Datum: middle of the joint face with the shell; x along, y up, z into the shell.
- Closes a turbidity sensor's housing on the side that faces a glass vessel, whose wall is 17 mm from the datum.
- Shell: a 67 x 39 mm box that narrows to ears 22 mm high beyond x ±40.5. M2.5 threads at x ±41, y 0.
- Posts of 10 mm pass the ends at x ±55.
- A circuit board, 56 x 25 mm, is carried with its near face at z 10, centre at y 3; holes of 2.4 mm at x ±23.
- Its four diodes lie at y 0. The emitter, x −7.5, needs a round room of 5.8 mm; detectors at x 7.5 and ±13.5 need 4.7 mm square. Each may see out only through its own filter glass, 4 x 1 mm.
- Splashes, no steam.
- 600 a year.

One piece has to close the box, carry the board and keep four light paths apart. At 600 a year a mould pays for that, in PA6-GF30, which is stiff and takes tapping screws.

The plate is 2.5 mm thick and 99.2 mm long, 0.4 mm short of each post. Countersunk holes at x ±41 take the cover screws. Two bosses, 10 mm high, hold the board.

Bare on the shell's rim, the plate would let splashes creep in to the board, for only two screws, 82 mm apart, press it down. So a thin bead of neutral-cure silicone, which does not corrode the board, goes on the rim and round both screw holes before the cover is screwed on. What squeezes out at the ends is wiped off at once, as the posts pass 0.4 mm away, and the bead cures before the housing meets water. Whoever opens the housing has to prise the cover off and lay a new bead.

Two oblong sleeves rise to the board, each with two rooms, so stray light cannot cross inside the housing. Each room ends in a 3 mm window with a seat 4.2 mm wide and 1 mm deep, where the filter glass is glued in. All sleeves and bosses taper, so that they leave the mould.

The weak spot is the wall between the emitter and the detector beside it. The diodes are only 6 mm apart, so it is 0.75 mm thick at the window and about 0.5 mm at the board. It needs care in filling.

The model, in CadQuery:

```python
"""Module cover."""

import cadquery as cq

POST_D = 10
POST_Y = 55
CASE_L = 67
CASE_H = 39
DRAFT = 1
EAR_H = 22
EAR_RUN = 7
EAR_BLEND = 10
SLOT_PLAY = 0.2
SLOT_FROM = POST_Y - POST_D / 2 - SLOT_PLAY
CASE_SCREW_X = 41
CASE_COVER_T = 2.5
WINDOW_D = 3
BEAM_X, AMBIENT_X = 7.5, 13.5
WINDOWS = [side * x for x in (BEAM_X, AMBIENT_X) for side in (-1, 1)]
PANE_T = 1
PANE_SEAT = 4.2
SLEEVE_D = 8.4
EMITTER_ROOM = 5.8
DETECTOR_ROOM = 4.7
BOARD_Y = 3
BOARD_Z = 10
BOARD_HOLE_X = 23
CORNERS = [(-1, -1), (1, -1), (1, 1), (-1, 1)]


def case_outline(length):
    """The module seen from the vessel: a box that blends into two ears."""
    quarter = [(length / 2, EAR_H / 2), (CASE_L / 2 + EAR_RUN, EAR_H / 2), (CASE_L / 2, CASE_H / 2)]
    points = [(sx * x, sy * y) for sx, sy in CORNERS for x, y in quarter[::sx * sy]]
    blend_x, blend_y = CASE_L / 2 + EAR_RUN + 0.5, EAR_H / 2 + 0.5
    blends = cq.selectors.BoxSelector((-blend_x, -blend_y, -1), (blend_x, blend_y, 1))
    return (
        cq.Sketch()
        .polygon(points + points[:1])
        .vertices(blends).fillet(EAR_BLEND).reset()
        .vertices("<X or >X").fillet(3).reset()
        .vertices("<Y or >Y").fillet(3.5).reset()
    )


# screwed on over a bead of neutral-cure silicone, on the shell's rim and round both screw holes
cover = (
    cq.Workplane("XY")
    .workplane(invert=True)
    .placeSketch(case_outline(2 * SLOT_FROM - 0.4))
    .extrude(CASE_COVER_T, taper=DRAFT)
    .faces("<Z")
    .workplane(origin=(0, 0, 0))
    .pushPoints([(-CASE_SCREW_X, 0), (CASE_SCREW_X, 0)])
    .cskHole(2.9, 5.6, 90)
)

for side in (-1, 1):
    # boss for the board
    boss = cq.Solid.makeCone(2.5, 2.4, BOARD_Z, pnt=cq.Vector(side * BOARD_HOLE_X, BOARD_Y, 0))
    pilot = cq.Solid.makeCone(1.6 / 2, 1.8 / 2, BOARD_Z - 1, pnt=cq.Vector(side * BOARD_HOLE_X, BOARD_Y, 1))
    sleeve = (
        cq.Workplane("XY")
        .center(side * (BEAM_X + AMBIENT_X) / 2, 0)
        .slot2D(AMBIENT_X - BEAM_X + SLEEVE_D, SLEEVE_D)
        .extrude(BOARD_Z, taper=0.6)
    )
    cover = cover.union(cq.Workplane(obj=boss)).cut(cq.Workplane(obj=pilot)).union(sleeve)

emitter_room = (
    cq.Workplane("XY")
    .center(WINDOWS[0], 0)
    .circle(EMITTER_ROOM / 2)
    .extrude(BOARD_Z, taper=-0.6)
)
detector_outlines = (
    cq.Sketch()
    .push([(x, 0) for x in WINDOWS[1:]])
    .rect(DETECTOR_ROOM, DETECTOR_ROOM)
    .reset()
    .vertices()
    .fillet(0.3)
    .reset()
)
detector_rooms = cq.Workplane("XY").placeSketch(detector_outlines).extrude(BOARD_Z, taper=-0.6)

result = (
    cover.cut(emitter_room)
    .cut(detector_rooms)
    .copyWorkplane(cq.Workplane("XY"))
    .pushPoints([(x, 0) for x in WINDOWS])
    .cboreHole(WINDOW_D, PANE_SEAT, PANE_T)
)
```
